Closing the back of a five-pole 32 A socket, this part holds the contact sleeves against a plug's push of 130 N and houses a sprung plunger. From the socket's axis and its rear rim, seen from the front, 10 mm sleeves stand at 54°, 126°, 198° and 342° and a 12 mm one at 270°, on a 30.3 mm circle; they end 20.5 mm back, where wires leave, and their M4 screws at 7.5 and 16 mm face outward, except at 126° (toward 180°) and 270° (toward 198°). The plunger, with lugs 16.2 mm wide and a body that reaches 3.8 mm above and 8.2 mm below its spring's centre, moves 28 mm back from 2 mm behind the rim, 30.6 mm below the axis, on a spring of 3.6 mm bore; three studs, 6.2 × 8 mm, stand at 29 mm radius at 90°, 174° and 306°, and a 37 × 16 mm housing centred 33 mm down needs closing. A metal locknut may come near the 126° sleeve's screws from above; 30,000 a year.

The five sleeves need a firm floor and insulation from each other, so each gets its own tower on a 2.5 mm plate. A tower ends in a 2 mm floor with a 6.4 mm hole for the wire. A slot 4.8 mm wide in its side lets the clamp screws through, and runs out at the end so that the mould needs no side core. A 1.9 mm wall shields the screws of the 126° sleeve from the locknut.

The plunger's pocket is 30 mm deep: 28 mm of travel and 2 mm for the lugs. A 3.3 mm pin inside it keeps the long spring from buckling.

The plate also covers the housing below the socket. Cups fit over the three studs and locate the part, and a screw in each holds it. A push of 130 N puts 130 / 3 = 43 N on a screw on average.

PA6 V0 is tough in thin walls and does not carry a flame beside the terminals. With this many hollows in one piece, injection moulding is the natural choice.

CAD program (CadQuery, mm):

```python
"""Retainer."""

from math import cos, radians, sin, tan
import cadquery as cq

DRAFT, FINE, WALL, PLAY = 1, 0.6, 2.5, 0.3
COLLAR_R = 35.3
DEPTH = 46
PIN_CIRCLE, PHASE_PIN, EARTH_PIN = 30.3, 6, 8
PIN_ANGLES = {"L1": 198, "L2": 126, "L3": 54, "N": 342, "PE": 270}
REAR = -DEPTH - WALL
STUD_R, STUD_ANGLES, STUD_D, STUD_H = 29, (90, 174, 306), 6.2, 8  # the socket's studs
SLEEVE_END = -69
BARREL_WALL = 2
SCREW_ANGLES = {**PIN_ANGLES, "L2": 180, "PE": PIN_ANGLES["L1"]}  # outward, but clear of the locknut above and the plunger
WIRE_OFFSET = 1.5
CLAMP_ZS = (4.5, 13)
PLUNGER_Z, PLUNGER_Y, PLUNGER_LUG = -18, -30.6, 2
PLUNGER_TRAVEL = DEPTH + PLUNGER_Z
POCKET = PLUNGER_LUG + PLUNGER_TRAVEL
LOCK_W = 37
LOCK_REACH = 41


def polar(r, angle):
    return r * cos(radians(angle)), r * sin(radians(angle))


def peg(d, start, end, draft=DRAFT):
    """A round boss or hole along z: d across at start, drafted toward end."""
    length = abs(end - start)
    root, pull = cq.Vector(0, 0, start), cq.Vector(0, 0, 1 if end > start else -1)
    tip = d / 2 - length * tan(radians(draft))
    if draft:
        return cq.Solid.makeCone(d / 2, tip, length, root, pull)
    return cq.Solid.makeCylinder(d / 2, length, root, pull)


def rounded_block(width, height, radius, y, amount, draft=DRAFT):
    """A rounded rectangle centred on x = 0, extruded along z with drafted sides."""
    outline = cq.Sketch().rect(width, height).vertices().fillet(radius)
    return cq.Workplane("XY", origin=(0, y, 0)).placeSketch(outline).extrude(amount, taper=draft)


def lock_block(amount, grow=0):
    """The part of the plate that covers the housing below the socket"""
    return rounded_block(LOCK_W + 2 * grow, 16 + 2 * grow, 2.5 + grow, 8 - LOCK_REACH, amount)


def sleeve_place(net):
    return cq.Location((*polar(PIN_CIRCLE / 2, PIN_ANGLES[net]), 0), (0, 0, SCREW_ANGLES[net]))


seat, pocket_y = SLEEVE_END - REAR, PLUNGER_Y - 2.2

retainer = cq.Workplane(obj=peg(2 * (COLLAR_R - 0.7), 0, -WALL)).union(lock_block(-WALL, -0.4))

# barrier toward the locknut above
retainer = retainer.union(
    cq.Workplane(cq.Plane(sleeve_place("L2")))
    .center(8.5, -5.7)
    .rect(15, 1.9)
    .extrude(seat - 2, taper=FINE)
)

# web from the earth's tower to the pocket
retainer = retainer.union(
    cq.Workplane("XY", origin=(0, pocket_y + 9.3, 0)).rect(7, 4).extrude(seat, taper=FINE)
)

# plunger pocket
retainer = retainer.union(rounded_block(21, 16.8, 2.5, pocket_y, -POCKET - 2, FINE))
retainer = retainer.cut(rounded_block(17.4, 13.2, 0.8, pocket_y, -POCKET, FINE))

# spring guide
retainer = retainer.union(peg(3.3, -POCKET, -1, FINE).moved(cq.Location((0, PLUNGER_Y, 0))))

for net in PIN_ANGLES:  # terminal towers
    barrel = (EARTH_PIN if net == "PE" else PHASE_PIN) + 2 * BARREL_WALL
    place = sleeve_place(net)
    clamp_slot = (
        cq.Workplane(cq.Plane(place * cq.Location((0, 0, seat - 2))))
        .center(4.5, 0)
        .rect(9, 4.8)
        .extrude(CLAMP_ZS[1] + 5, taper=FINE)
    )
    retainer = (
        retainer.union(peg(barrel + 4, 0, seat - 2, FINE).moved(place))
        .cut(peg(barrel + 0.8, 0, seat, FINE).moved(place))
        .cut(peg(barrel + 2.6, 0, -1.8, 30).moved(place))
        .cut(peg(6.4, seat, seat - 2, 0).moved(place * cq.Location((-WIRE_OFFSET, 0, 0))))
        .cut(clamp_slot)
    )

for angle in STUD_ANGLES:
    place = cq.Location((*polar(STUD_R, angle), 0))
    retainer = (
        retainer.union(peg(STUD_D + 4, 0, -STUD_H - 2).moved(place))
        .cut(peg(STUD_D + PLAY, 0, -STUD_H).moved(place))
        .cut(peg(3.2, 0, -STUD_H - 2, 0).moved(place))
    )

result = retainer
```
